We need the front end of a small racing submarine that floods with pool water. It takes the bump when the boat, 0.31 kg with some 0.4 kg of water inside it, meets the pool wall at 1 m/s.

Measure from the joint with the hull, forward, and from the thrust line. At the joint the hull is 28.9 mm wide and reaches from 13.3 mm below the line to 13.9 mm above. You have 60 mm of length ahead of it.

The lower hull, up to 5 mm above the line, offers a socket 6.5 mm deep that starts 1.5 mm under the skin. The removable cover has a hook, 4 mm wide, which reaches 4 mm forward under your roof, 2.95 mm below the skin. A 0.8 mm aerial wire enters on both sides and turns round inside, at 6 mm radius, with its foremost point 36 mm ahead of the joint. Ten a year.

The bump carries ½ × 0.71 × 1² = 0.36 J, water included, and it lands on the tip. At PA12's yield of about 45 MPa that crushes at most 360 N mm / 45 MPa = 8 mm³, little more than the first 1 mm. The first 14 mm are therefore solid, and behind that the wall is about 1.5 mm or more. Sintered PA12 is tough enough for knocks and needs no mould for a double-curved shape.

The nose is 55 mm long. Its cavity narrows forward with the hull but stays wide enough for the aerial's 6 mm turn.

A 6 mm spigot with a 1 mm wall enters the lower hull's socket with 0.15 mm of play all round, for glue. It stops at the seam, 5 mm above the thrust line, because the cover must come off. Over the last 6 mm before the joint the bore runs parallel, so the cover's hook slides under the roof with 0.3 mm to spare.

The part in CadQuery (millimetres):

```python
"""Nose. X runs aft from its tip, with the joint at X = 55; Z counts up from the thrust line."""

from math import cos, hypot, pi, sin
import cadquery as cq

HULL = [(0, 1, -1, 1), (3, 3, -3, 2.5), (10, 5.5, -6, 5), (20, 8.5, -9, 7.5), (40, 12.5, -12, 11.5), (70, 16, -14, 16), (120, 19.5, -14.5, 23),
        (175, 22.5, -14.5, 28.5), (205, 23.5, -14.5, 29.5), (250, 25, -17.5, 31), (290, 26, -22, 32), (335, 26, -23.5, 32.5), (380, 24, -23, 31),
        (425, 20.5, -20, 28), (440, 19, -18.5, 26), (455, 17, -16.5, 21.5), (475, 13, -12.5, 14), (494, 8.5, -8.5, 8.5)]
FULLNESS = 2.2
NOSE_X = 55
NOZZLE_X = 494
SPLIT_Z = 5
WALL = 1  # of the spigot
FIT = 0.3
SPIGOT_L, SOCKET_IN = 6, 1.5  # spigot's length; socket's depth under the skin


def faired(rows, x):
    """The row at x, on curves that pass through the given rows and never overshoot them."""
    k = min(max(sum(row[0] <= x for row in rows) - 1, 0), len(rows) - 2)
    step = rows[k + 1][0] - rows[k][0]
    t = (x - rows[k][0]) / step

    def slope(i, c):
        p, q = ((rows[j + 1][c] - rows[j][c]) / (rows[j + 1][0] - rows[j][0]) for j in (max(i - 1, 0), min(i, len(rows) - 2)))
        return 2 * p * q / (p + q) if p * q > 0 else 0

    return [(1 + 2 * t) * (1 - t) ** 2 * rows[k][c] + t * (1 - t) ** 2 * step * slope(k, c) + t * t * (3 - 2 * t) * rows[k + 1][c] + t * t * (t - 1) * step * slope(k + 1, c)
            for c in range(1, len(rows[0]))]


def station(x, inset=0, rows=HULL):
    """Half beam, keel and back at x, so far under the skin."""
    here, ahead, behind = faired(rows, x), faired(rows, x - 0.5), faired(rows, x + 0.5)
    return [v + way * inset * hypot(1, b - a) for v, a, b, way in zip(here, ahead, behind, (-1, 1, -1))]


def frame(x, beam, keel, back, fullness=FULLNESS):
    """A closed section across the hull; it turns round toward the nozzle."""
    fullness = 2 + (fullness - 2) * min(1, (NOZZLE_X - x) / 30)
    turns = [k * pi / 8 for k in range(16)]
    radii = [(abs(sin(t)) ** fullness + abs(cos(t)) ** fullness) ** (-1 / fullness) for t in turns]
    points = [cq.Vector(beam * r * sin(t), (keel + back) / 2 - (back - keel) / 2 * r * cos(t)) for t, r in zip(turns, radii)]
    tangents = [(points[k - 15] - points[k - 1]) * (2 / 3) - (points[k - 14] - points[k - 2]) * (1 / 12) for k in range(16)]  # port and starboard alike
    return cq.Workplane("YZ", origin=(x, 0, 0)).spline(
        points, tangents=tangents, periodic=True, parameters=list(range(17)), scale=False, makeWire=True)


def spaced(start, end, count):
    return [start + (end - start) * k / count for k in range(count + 1)]


def loft(frames):
    return cq.Workplane(obj=cq.Solid.makeLoft([section.val() for section in frames]))


def skin(start, end, inset=0, step=14):
    """The hull's body between two stations."""
    return loft([frame(x, *station(x, inset)) for x in spaced(start, end, round((end - start) / step))])


# spigot for the lower shell
above = cq.Workplane("XY", origin=(NOSE_X, 0, SPLIT_Z)).box(100, 100, 100, centered=(True, True, False))
spigot = frame(NOSE_X, *station(NOSE_X, SOCKET_IN + FIT / 2)).extrude(SPIGOT_L).cut(above)

bore = station(NOSE_X, SOCKET_IN + FIT / 2 + WALL)  # the cover hooks under its roof
nose = (
    skin(0, NOSE_X, step=2.5)
    .union(spigot)
    .cut(frame(NOSE_X - SPIGOT_L, *bore).extrude(2 * SPIGOT_L))
    .cut(loft([frame(NOSE_X - SPIGOT_L, *bore), frame(NOSE_X / 4, *station(NOSE_X / 4, 1.5 * WALL))]))
)

result = nose
```
